Two hand-set carriages slide along a beam and centre a car panel between them. Each carries two uprights, which meet the panel's edge side by side. The part wanted joins the uprights to their carriage.

1. The carriage's top is flat, 90 mm wide across the beam, and 514 mm above the floor.
2. The uprights are 70 mm square, stand 122 mm to either side of the beam's centre, and start 584 mm above the floor. They end at 1,060 mm.
3. Panel and worker push the uprights along the beam, with up to 500 N at the top of one.
4. That push must not turn the upright's top by more than 0.3 mm through twist of this part.
5. Quantity: two per cell, 200 a year.

A push on a tall upright twists this part between the upright and the carriage. The lever from the part's centre line to the upright's top is 1,060 − 549 = 511 mm, so the torque is 256 N m. A closed section is the right answer to twist, and square tube gives the uprights a flat seat.

In 70 × 70 × 4 mm tube the shear stress is 256,000 / (2 × 66² × 4) = 7 MPa. Over the 77 mm between the carriage's edge and the upright's centre it turns by 0.0002 rad, which moves the upright's top 0.1 mm.

The height of 70 mm fills the space from 514 to 584 mm. The length is 2 × 122 + 70 = 314 mm, flush with the uprights' outer faces. The bar is S235, sawn square, then welded and coated.

CAD program (CadQuery, mm):

```python
"""Side cross bar, drawn along z from one sawn end at z = 0. In place it lies level across the beam, with its centre line 549 above the floor."""

import cadquery as cq

TUBE = 70
TUBE_WALL = 4
spread = 122
length = 2 * spread + TUBE
corner_radius = 1.5 * TUBE_WALL


def rounded_bar(width, radius):
    return cq.Workplane("XY").rect(width, width).extrude(length).edges("|Z").fillet(radius)


result = rounded_bar(TUBE, corner_radius).cut(rounded_bar(TUBE - 2 * TUBE_WALL, corner_radius - TUBE_WALL))
```
